- When the nose arm of a spraying drone is folded, it hangs from a hinge. This part catches it if someone lets go, and the arm then rests on it.
- Datum: the upright face of a 6 mm bracket plate, x pointing to the arm. The plate has a 4.5 mm hole, 54 mm below the hinge pin; an M4 x 16 screw comes through it.
- The arm's round metal sleeve, 59 mm across its ribs, crosses the hole's axis at x = 43.7 mm. It leans 5° from upright, nearer to the plate at the top.
- Energy to catch: 2 to 6 J (estimate), again and again over the years.
- Sun, rain, crop chemicals, 0 to 40 °C.
- 400 a year.

A hard stop would pass the blow into hinge and bracket, so this wants a long, tough elastic column. Polyurethane of 92 Shore A is stiff enough to stand up as a 16 mm rod and still gives under the blow.

The length comes from the leaning sleeve. At the top edge of a 16 mm face it is 43.7 - 8 x tan 5° = 43.0 mm from the plate. I make the buffer 42.8 mm, so the arm comes to rest close to its intended angle.

One M4 thread, 12 mm deep in the end, takes the screw. It engages 10 mm, and nearly 28 mm of solid rubber remains beyond the drilled hole. A 0.5 mm chamfer lets that end sit flat.

Cast rod is faced, tapped and parted off. The outside keeps its cast skin, so no mould is needed for 400 a year.

The model, in CadQuery:

```python
"""Nose buffer. z = 0 is the end on the bracket plate, and z runs toward the arm, as x does in the brief."""

import math
import cadquery as cq

PITCH = {3: 0.5, 4: 0.7, 5: 0.8, 6: 1.0}  # ISO 261 coarse threads


def tan(angle):
    return math.tan(math.radians(angle))


BUFFER_D = 16
BUFFER_LENGTH = {"Nose": 42.8, "Tail": 37}


def tapped(size, length):
    """What the drill and tap take away, from the origin up z."""
    lead = PITCH[size]
    r, deep = (size - lead) / 2, length + 3 * lead
    return (
        cq.Workplane("XZ")
        .polyline([(0, 0), (size / 2, 0), (size / 2, length), (r, length), (r, deep), (0, deep + r * tan(31))])
        .close()
        .revolve(360, (0, 0), (0, 1))
    )


length = BUFFER_LENGTH["Nose"]

result = (
    cq.Workplane("XY")
    .circle(BUFFER_D / 2)
    .extrude(length)
    .faces("<Z")
    .edges()
    .chamfer(0.5)
    .cut(tapped(4, 12))
)
```
